Lift from a carbon propeller, 46 N at most, tries to raise its hub off the motor, and a piece on top must hold it down without crushing the laminate. The hub is 28 × 23 mm and 4.5 mm thick, with two 3.2 mm holes 12 mm apart, centred on the shaft; below it, the motor has matching M3 threads 7 mm deep. It all spins at up to 5,300 rpm in rain, propellers are changed in the field, and 1,200 of these pieces are needed a year.

Two screw heads straight on the carbon would press on small spots, so a disc spreads their force. It is 26 mm across, a little more than the hub's width. Being round, it balances by its shape.

I cut it by laser from 3 mm 5052-H32 sheet. Alone, that stands rain bare, but wet carbon corrodes bare aluminium that touches it, and this disc lies on carbon. So it must be anodised about 15 µm thick and sealed, after drilling and countersinking, before it is fitted. The two holes are drilled 3.4 mm and countersunk for M3, so the heads lie flush and nothing stands out into the air. The countersink goes about 1.7 mm deep, and 1.3 mm of plain hole stays under it to carry the pull, about 23 N a screw from lift.

Disc and hub together are 7.5 mm thick, so a 14 mm screw enters the motor's thread by 6.5 of its 7 mm. A 3 mm hole goes through the centre.

The part in build123d (millimetres):

```python
"""Propeller washer."""

from build123d import *

M3_CLEAR = 3.4
PROP_PITCH = 12
WASHER_D, WASHER_T, WASHER_EYE = 26, 3, 3
BOTTOM = (Align.CENTER, Align.CENTER, Align.MIN)
PROP_SCREWS = [(s * PROP_PITCH / 2, 0) for s in (-1, 1)]


def countersunk_disc(diameter, thickness, places):
    with BuildPart() as disc:
        Cylinder(diameter / 2, thickness, align=BOTTOM)
        with Locations(*((*p, thickness) for p in places)):
            CounterSinkHole(M3_CLEAR / 2, 6.72 / 2, counter_sink_angle=90)  # ISO 10642 M3
    return disc.part


disc = countersunk_disc(WASHER_D, WASHER_T, PROP_SCREWS)
with BuildPart() as washer:
    add(disc)
    Hole(WASHER_EYE / 2)

result = washer.part
```
